Each end of a four-legged robot's torso needs a piece that holds two leg-swing actuators and joins them to four lengthwise bars. Measured from the centre of the actuators' mounting plane (x across, y up, z outward), the actuators are 64 mm cans at x = ±47.5 with four M3 threads on a 54 mm circle and a 34 mm output flange standing 5 mm proud; the bars have M4 threads at (±47.5, ±38); an end cap is screwed on with M3 at (±14.5, ±38.5); two cables whose plugs need 13 mm pass at (±28.5, 35.5), cooling air must get out, and the body shells leave 183 x 95 mm inside, with half-round ends. Each leg brings 52.5 N, 56 mm outward of the plane, and up to 12 N·m about its actuator, whose swing must end 35° either side of level against a 5.2 mm thick ear that turns with the flange from z = 5 and reaches 39.5 mm outboard of its axis; 10,000 are needed a year.

The piece is a stiff plate with many holes, so at 10,000 a year I die-cast it in A380 aluminium, machine the screw holes and tumble it.

The plate is 4 mm thick. A drafted rim, 8 mm deep and about 2.5 mm thick, stiffens its edge and fits inside the shells. The ears pass only 1 mm above the plate, so the actuator screws are countersunk flush, as are the bar screws. Small bosses behind the plate give the end cap's M3 threads 7 mm of length.

The swing stops are cast posts, 8 mm across and 4 mm high, two for each hip at a radius of 31.5 mm. With the 5.2 mm ear they stand at 47° to stop it at 35°. Peak torque presses with 12,000 / 30.8 = 390 N, about 2.5 mm above the root: 390 x 2.5 / 50 = 19.5 MPa.

Two 19 x 17 mm windows between the actuators let the air out.

The part in OpenSCAD (millimetres):

```openscad
// Hip support.

$fn = 96;

CLEAR = [[3, 3.4], [4, 4.5]];  // clearance holes for M3 and M4
SINK = [[3, 6.72], [4, 8.96]];  // countersinks for ISO 10642
BODY_W = 188;
BODY_H = 100;
SUPPORT_T = 4;
SUPPORT_RIM = 8;
BULKHEAD_SCREWS = [for (x = [-14.5, 14.5], y = [-38.5, 38.5]) [x, y]];
OUTLET = [19, 17];
OUTLETS = [[0, -33], [0, 33]];  // the cooling air leaves between the roll actuators
OUTLET_R = 3;
HIP_Y = 47.5;
BEAM_Z = 38;
BEAMS = [for (x = [-HIP_Y, HIP_Y], y = [-BEAM_Z, BEAM_Z]) [x, y]];
HARNESS_AT = [28.5, 35.5];
HARNESS_HOLE = 13;
HARNESS_HOLES = [for (s = [-1, 1]) [s * HARNESS_AT[0], HARNESS_AT[1]]];
CAN_PCD = 54;
FLANGE_D = 34;
ROLL_SWING = 35;
EAR_T = 5.2;
POST_AT = 31.5;
POST_D = 8;
eps = 0.01;

function polar(r, angle) = [r * cos(angle), r * sin(angle)];

function ring(pcd, count = 4, first = 45) =
    [for (k = [0 : count - 1]) polar(pcd / 2, first + 360 * k / count)];

// Drafted bosses or core pins, d across at z0 and narrower at z1 (wider, with a negative draft).
// The same slope runs on by under before z0 and by past after z1.
module cones(spots, d, z0, z1, draft, under = eps, past = 0) {
    h = abs(z1 - z0);
    for (p = spots)
        translate([p[0], p[1], z0])
            mirror([0, 0, z1 < z0 ? 1 : 0])
                translate([0, 0, -under])
                    cylinder(
                        h = under + h + past,
                        r1 = d / 2 + under * tan(draft),
                        r2 = d / 2 - (h + past) * tan(draft)
                    );
}

// Drafted slot, w long and d wide at z0.
module slot(w, d, z0, z1, draft, under = eps) {
    x = (w - d) / 2;
    hull()
        cones([[-x, 0], [x, 0]], d, z0, z1, draft, under, $fn = 256);
}

// z = 0 is the face that the roll actuators and the beams bear on.
module support_casting() {
    angle = ROLL_SWING + asin((POST_D + EAR_T) / 2 / POST_AT);
    post = polar(POST_AT, angle);
    posts = [for (s = [-1, 1], t = [-1, 1]) [s * (HIP_Y + post[0]), t * post[1]]];
    difference() {
        union() {
            difference() {
                slot(BODY_W - 6.5, BODY_H - 6.5, -SUPPORT_RIM, SUPPORT_T, 2, under = 0);
                support_room();
            }
            cones(BULKHEAD_SCREWS, 8, 0, -3, 3);
            cones(posts, POST_D, SUPPORT_T, SUPPORT_T + 4, 2);
        }
        cones([[-HIP_Y, 0], [HIP_Y, 0]], FLANGE_D + 1, 0, SUPPORT_T, -5, past = eps);
        cones(HARNESS_HOLES, HARNESS_HOLE, 0, SUPPORT_T, -5, past = eps);
        outlets();
    }
}

module outlets() {
    corner = OUTLET / 2 - [OUTLET_R, OUTLET_R];
    for (p = OUTLETS)
        hull()
            cones(
                [for (s = [-1, 1], t = [-1, 1]) p + [s * corner[0], t * corner[1]]],
                2 * OUTLET_R, 0, SUPPORT_T, -5, past = eps
            );
}

module support_room() {
    slot(BODY_W - 11.5, BODY_H - 11.5, -SUPPORT_RIM, 0, 3.5);
}

module holes(spots, d) {
    for (p = spots)
        translate([p[0], p[1], -SUPPORT_RIM])
            cylinder(h = SUPPORT_RIM + SUPPORT_T + eps, d = d);
}

// Clearance holes with 90 degree countersinks in the top face.
module csk_holes(spots, size) {
    sink_r = lookup(size, SINK) / 2;
    holes(spots, lookup(size, CLEAR));
    for (p = spots)
        translate([p[0], p[1], SUPPORT_T - sink_r])
            cylinder(h = sink_r + eps, r1 = 0, r2 = sink_r + eps);
}

ROLL_SCREWS = [for (s = [-1, 1], p = ring(CAN_PCD, first = 0)) [s * HIP_Y + p[0], p[1]]];

difference() {
    support_casting();
    csk_holes(ROLL_SCREWS, 3);
    csk_holes(BEAMS, 4);
    holes(BULKHEAD_SCREWS, 3);
}
```
